Inside a residual current device, this conductor takes 80 A from the upper terminal to the flexible braid of the moving contact. There is one in each pole, four in a distribution board: 200,000 a year.

Set x forward from the face on which the cable is clamped, and y up from the terminal's middle.
- The terminal's cage, 9 mm wide inside, surrounds the conductor and draws the cable against its rear face. The clamp screw bears on its front.
- Two case walls, with inner faces at y = -5 and y = 5, can be slotted to hold it. The upper slot may reach y = 6.3, and the lower wall ends at y = -6.2. The cable comes in through the upper wall, by an opening 9 mm wide that reaches from x = -8.5 to the conductor's rear face.
- The braid is 2 mm thick and 12 mm wide. Its upper face lies at y = -9.9, from x = 4 forward.
- A 1.8 mm case peg stands below the conductor at x = 2.6, with its top at y = -9.9.

Fitters push on the screw with up to 150 N.

The current has to go down from the terminal and then forward to the braid, so this is an L of copper strip, notched, sheared and formed on a multi-slide.

The strip is 7 x 2 mm, which gives 80 / 14 = 5.7 A/mm² and leaves 1 mm on each side inside the cage. The upright leg spans both case walls and ends in a head inside the upper one, 11 mm wide and 1.1 mm long, so that the walls take a screwdriver's thrust and the braid doesn't. The cable's opening is 2 mm wider than the strip, so a plain end has nothing behind it in the upper wall, and 150 N tips the strip about the lower wall and strains the braid. The head bears on the wall by (11 - 9) / 2 = 1 mm on each side of the opening. Its slot in the upper wall has to be 11.2 mm wide and reach y = 6.3, which is asked of the case's designer.

With 150 N in the middle of the 10 mm between the walls, the moment is then 150 x 10 / 4 = 375 N·mm, and the stress about 80 MPa. Each side of the head takes 37.5 N, 1.5 mm out from the strip's edge, which also makes about 80 MPa. The wall bears 75 / 2.2 = 34 MPa under it.

The head is wider than the cage, so the cage goes on over the foot before the braid is joined: the foot's 8 x 7 mm passes through the cage's 10 x 9 mm. Pushed up to the head, the 9 mm long cage leaves 4 mm above the foot for the welding electrode. The head also takes 11 mm wide stock, of which the notching leaves 1.4 g of copper a piece as scrap.

Below the lower wall the strip turns forward with an inside radius of 1.6 mm. Its foot reaches x = 8 and gives the braid a flat lap 4 mm long across the full 7 mm. The current crosses that at 80 / 28 = 2.9 A/mm². The foot's underside is level with the top of the peg.

CAD program (FreeCAD, mm):

```python
"""RCD line strap. X points forward and Y up; the face that clamps the cable is at X = 19, and the terminal's middle at Y = 36."""

import math
import FreeCAD as App
import Part
from FreeCAD import Vector

CLAMP_U = 19
STRAP_END = 42.2
RCD_STRAP_T = 2
RCD_STRAP_W = 7
RCD_STRAP_V = 27.1
RCD_STRAP_TOE = 27
RCD_STRAP_R = 1.6  # inside radius of the bend
RCD_HEAD_W = 11  # bears on the upper wall on both sides of the cable's 9 mm opening
RCD_HEAD_L = 1.1

RCD_STRAP_U = CLAMP_U + RCD_STRAP_T / 2

# Faces of the strip, either side of its middle line
z = -RCD_STRAP_W / 2
u_out, u_in = RCD_STRAP_U - RCD_STRAP_T / 2, RCD_STRAP_U + RCD_STRAP_T / 2
v_out, v_in = RCD_STRAP_V - RCD_STRAP_T / 2, RCD_STRAP_V + RCD_STRAP_T / 2

# Both bend arcs share one centre
r_in, r_out = RCD_STRAP_R, RCD_STRAP_R + RCD_STRAP_T
centre = Vector(u_in + r_in, v_in + r_in, z)
diagonal = Vector(-math.sqrt(0.5), -math.sqrt(0.5), 0)

p1 = Vector(u_out, STRAP_END, z)
p2 = Vector(u_out, centre.y, z)
p3 = Vector(centre.x, v_out, z)
p4 = Vector(RCD_STRAP_TOE, v_out, z)
p5 = Vector(RCD_STRAP_TOE, v_in, z)
p6 = Vector(centre.x, v_in, z)
p7 = Vector(u_in, centre.y, z)
p8 = Vector(u_in, STRAP_END, z)

section = Part.Wire([
    Part.LineSegment(p1, p2).toShape(),
    Part.Arc(p2, centre + diagonal * r_out, p3).toShape(),
    Part.LineSegment(p3, p4).toShape(),
    Part.LineSegment(p4, p5).toShape(),
    Part.LineSegment(p5, p6).toShape(),
    Part.Arc(p6, centre + diagonal * r_in, p7).toShape(),
    Part.LineSegment(p7, p8).toShape(),
    Part.LineSegment(p8, p1).toShape(),
])

strip = Part.Face(section).extrude(Vector(0, 0, RCD_STRAP_W))

# Head in the upper wall's slot
head = Part.makeBox(RCD_STRAP_T, RCD_HEAD_L, RCD_HEAD_W, Vector(u_out, STRAP_END - RCD_HEAD_L, -RCD_HEAD_W / 2))

result = strip.fuse(head).removeSplitter()
Part.show(result)
```
